Cam fittings hold a white flat-packed desk together, and 18 of them can be seen. Each needs a cover that the buyer pushes on by thumb after tightening and can prise off when moving house.

- The cam lies flush with the board in a round pocket, 15 mm across after painting.
- In its middle is a hexagon socket, 4 mm across flats and 3 mm deep, combined with a screwdriver cross.
- The cam may stop at any angle.
- The nearest board edge is 16 mm from the cam's centre.
- There is no load beyond an occasional brush of a hand or knee.
- Indoor use, dry.
- 360,000 a year, so each one must cost very little.

At 360,000 a year this is an injection moulding, in white polypropylene, which is tough enough to be pushed in and prised out again. A disc 18 mm across covers the 15 mm pocket with 1.5 mm to spare all round. It is 1.2 mm thick, and its upper edge is rounded to 0.6 mm so that it doesn't catch.

The socket holds the cap. A round pin 4.3 mm in diameter is squeezed by the socket's flats, 4 mm apart, and being round it fits at whatever angle the cam has stopped. A solid pin would be stiff to push in, so it is hollow, with a 0.8 mm wall that can give. It is 2.8 mm long in a 3 mm socket, so the disc seats on the board before the pin touches bottom. A small chamfer leads it in.

The part in CadQuery (millimetres):

```python
"""Cam cap."""

import cadquery as cq

SOCKET_AF = 4
CAP_D, CAP_T = 18, 1.2
CAP_PIN_D, CAP_PIN_WALL, CAP_PIN_L = SOCKET_AF + 0.3, 0.8, 2.8  # a hollow pin that the flats of the cam's hexagon socket squeeze at any angle

cap = (
    cq.Workplane("XY")
    .circle(CAP_D / 2)
    .extrude(CAP_T)
    .faces(">Z")
    .edges()
    .fillet(CAP_T / 2)
    .faces("<Z")
    .workplane()
    .circle(CAP_PIN_D / 2)
    .extrude(CAP_PIN_L)
    .faces("<Z")
    .edges()
    .chamfer(CAP_PIN_WALL / 3)
    .faces("<Z")
    .workplane()
    .hole(CAP_PIN_D - 2 * CAP_PIN_WALL, CAP_PIN_L)
)

result = cap
```
